Needed: the rear panel of a driverless indoor vehicle, which also holds its reversing sensors.

Measure across from the middle (plus is to the right, seen from behind), back from the vehicle's centre, and up from the floor, in mm.

- Mounting: a steel rail with its face 375 back; M5 threads at −120, 0 and 120 across, 203 up.
- Three ultrasonic sensors look backward at −140, −40 and 60 across, 128 up. Bodies are 18 across, flanges 22.
- A light strip, 370 x 30 x 4, must be seen from behind.
- A safety scanner's beam passes from 190 to 210 up; keep that band free beyond 381 back.
- Neighbours: a corner cover from +215 across, with its nose 443 back from 163 to 177 up; the scanner at −228 across, 383 back, 47 in radius.
- Casters swing as far as 391 back.
- At least 40 above the floor. 50 a year.

Fifty a year will not pay for an injection mould, so the panel is vacuum-formed from ABS over a plain form and trimmed on a router. The wall comes out just over 3 mm thick.

The sensors want a nearly upright face at 128 mm. The lower wall therefore leans only 8 mm over its 105 mm of height, from 428 mm back at the foot. Its inside stays about 34 mm clear of the casters. Three 18.4 mm holes take the sensor bodies, and the flanges cover the routed edges.

Above the nose, a shelf runs 65 mm inward and rises 13 mm. It holds the light strip below the beam, and that slope is also the draft that frees the part from the form. Over the top edge, 194 mm up beside the corner cover, the strip's lead would cross the scanner's beam. It therefore goes in below the beam, through a 6 mm hole in the shelf at 150 mm across and 422 mm back, which the strip covers. The upright edge above it has three 6.6 mm holes for the rail's M5 screws.

The outline is not symmetrical: it runs to 214 mm beside the corner cover but stops at −200 mm to leave the scanner free. The lower edge is 48 mm above the floor at its lowest.

The part in CadQuery (millimetres):

```python
"""Rear skirt. x runs across and z up from the floor; y = 0 lies 370 mm back from the vehicle's centre, and -y points backward."""

import math
import cadquery as cq

BASE_L = 890
BASE_W = 580
CORNER_R = 75
SHELL = 3
CORNER_X = BASE_W / 2 - CORNER_R
HULL = [(58, 48, 0), (66, 153, 16), (73, 163, 8), (73, 177, 6), (8, 190, 3), (8, 212, 0)]
SKIRT_SCREW_Z = 203
END_SWELL = 0.15  # what the formed wall measures beyond SHELL, added on its outside
END_SKIRT = [(-178, 212, 0), (-178, 184, 10), (-200, 176, 0), (-200, 135, 4), (-170, 128, 20), (-95, 48, 22), (-55, 48, 30), (0, 58, 120), (55, 48, 30), (98, 48, 18), (112, 132, 40), (CORNER_X - 1, 146, 4), (CORNER_X - 1, 194, 0), (150, 194, 10), (150, 212, 0)]
END_SCREWS = (-120, 0, 120)
REAR_SONARS = (-140, -40, 60)
SONAR_Z = 128
LIGHT_LEAD, LIGHT_LEAD_D = (150, -52), 6  # hole under the light strip, which keeps its lead below the scanner's beam
Z = cq.Vector(0, 0, 1)


def outline(points, plane):
    """A closed wire through points (u, v, radius), the first of them a sharp corner."""
    path = cq.Workplane(plane).moveTo(*points[0][:2])
    for before, point, after in zip(points, points[1:], points[2:] + points[:1]):
        here, size = cq.Vector(*point[:2]), point[2]
        if not size:
            path = path.lineTo(here.x, here.y)
            continue
        back = (cq.Vector(*before[:2]) - here).normalized()
        on = (cq.Vector(*after[:2]) - here).normalized()
        half = back.getAngle(on) / 2
        leg = size / math.tan(half)
        start, end = here + back * leg, here + on * leg
        middle = here + (back + on).normalized() * (size / math.sin(half) - size)
        path = path.lineTo(start.x, start.y).threePointArc((middle.x, middle.y), (end.x, end.y))
    return path.close()


def inset(points, t):
    """The line (u, v, radius) moved by t to its left, with its radii kept concentric."""
    ways = [(cq.Vector(*b[:2]) - cq.Vector(*a[:2])).normalized() for a, b in zip(points, points[1:])]
    moved = []
    for point, a, b in zip(points, ways[:1] + ways, ways + ways[-1:]):
        shift = (Z.cross(a) + Z.cross(b)) * (t / (1 + a.dot(b)))
        moved.append((point[0] + shift.x, point[1] + shift.y, point[2] and point[2] - math.copysign(t, a.cross(b).z)))
    return moved


def skirt_line(wall, past):
    """A skirt's section in y and z, its outside toward -y; with a wall, its inner face."""
    first, second, *middle, last = inset(HULL, wall)
    slope = (second[0] - first[0]) / (second[1] - first[1])
    return [(-r, z, radius) for r, z, radius in [(first[0] - slope * past, first[1] - past, 0), second, *middle, (last[0], last[1] + past, 0)]]


def skirt_body(wall, past, length):
    """All that lies behind a skirt's outer or inner face."""
    line = skirt_line(wall, past)
    section = [(wall, line[0][1], 0), *line, (wall, line[-1][1], 0)]
    return outline(section, "YZ").extrude(length / 2, both=True)


trim = outline(END_SKIRT, "XZ").extrude(CORNER_R + 5)
screws = (
    cq.Workplane("XZ")
    .pushPoints([(x, SKIRT_SCREW_Z) for x in END_SCREWS])
    .circle(6.6 / 2)
    .extrude(CORNER_R + 5)
)
sonars = (
    cq.Workplane("XZ")
    .pushPoints([(x, SONAR_Z) for x in REAR_SONARS])
    .circle(18.4 / 2)
    .extrude(CORNER_R + 5)
)
# upright, through the shelf only
light_lead = cq.Workplane("XY", origin=(*LIGHT_LEAD, 170)).circle(LIGHT_LEAD_D / 2).extrude(20)

result = (
    skirt_body(-END_SWELL, 5, BASE_L)
    .cut(skirt_body(SHELL, 8, BASE_L + 2))
    .intersect(trim)
    .cut(screws)
    .cut(sonars)
    .cut(light_lead)
)
```
